Behind a robot's rear panel is a window through which the battery comes out. I need the seal between panel and hull, against mud and splashes.

All positions are from the window's centre. The window is 280 mm wide and 100 mm high, with 6 mm corners. The panel is flat, 300 mm wide, and reaches 77 mm up and 78 mm down. Four screws hold it, 130 mm to either side, two of them 60 mm up and two 63 mm down. A spacer 16 mm across sits round each screw and keeps panel and hull 3 mm apart. The panel is opened whenever the battery is changed. One per robot, five robots a year.

A panel that is opened often needs a seal that recovers, so I use closed-cell EPDM foam, 4.8 mm thick and squeezed to the 3 mm that the spacers allow.

An 8 mm band runs round the window, 296 × 116 mm outside. The panel is only 300 mm wide, so the sides can't take much more. The screws stand partly outside this band. Round each one I add a lobe of 12 mm radius with a 16 mm hole, so that 4 mm of foam passes outside the spacer. Between the upper spacers and the window only 2 mm is left; there the outer ring does the sealing.

The laser cuts it in one piece from sheet, without a die. The holes hold the spacers while the panel is put back.

The part in CadQuery (millimetres):

```python
"""Panel gasket. Closed-cell EPDM foam, round the window and the four screws. x across, y up; the window's centre lies at y = 168, not at the origin"""

import cadquery as cq

GASKET_T = 4.8
GASKET_BAND = (12, 8)
GASKET_SPACER = (8.5, 16)
PANEL_SCREWS = [(x, z) for x in (-130, 130) for z in (105, 228)]
WINDOW = (280, 100, 168)  # behind the rear panel: width, height, z

window = (
    cq.Workplane("XY", origin=(0, WINDOW[2], 0))
    .rect(*WINDOW[:2])
    .extrude(GASKET_T)
    .edges("|Z")
    .fillet(6)
)
lobes = cq.Workplane("XY").pushPoints(PANEL_SCREWS).circle(GASKET_SPACER[1] / 2 + 4).extrude(GASKET_T)
holes = cq.Workplane("XY").pushPoints(PANEL_SCREWS).circle(GASKET_SPACER[1] / 2).extrude(GASKET_T)

gasket = (
    cq.Workplane("XY", origin=(0, WINDOW[2], 0))
    .rect(WINDOW[0] + 2 * GASKET_BAND[1], WINDOW[1] + 2 * GASKET_BAND[1])
    .extrude(GASKET_T)
    .edges("|Z")
    .fillet(6 + GASKET_BAND[1])
    .union(lobes)
    .cut(holes)
    .cut(window)
)

result = gasket
```
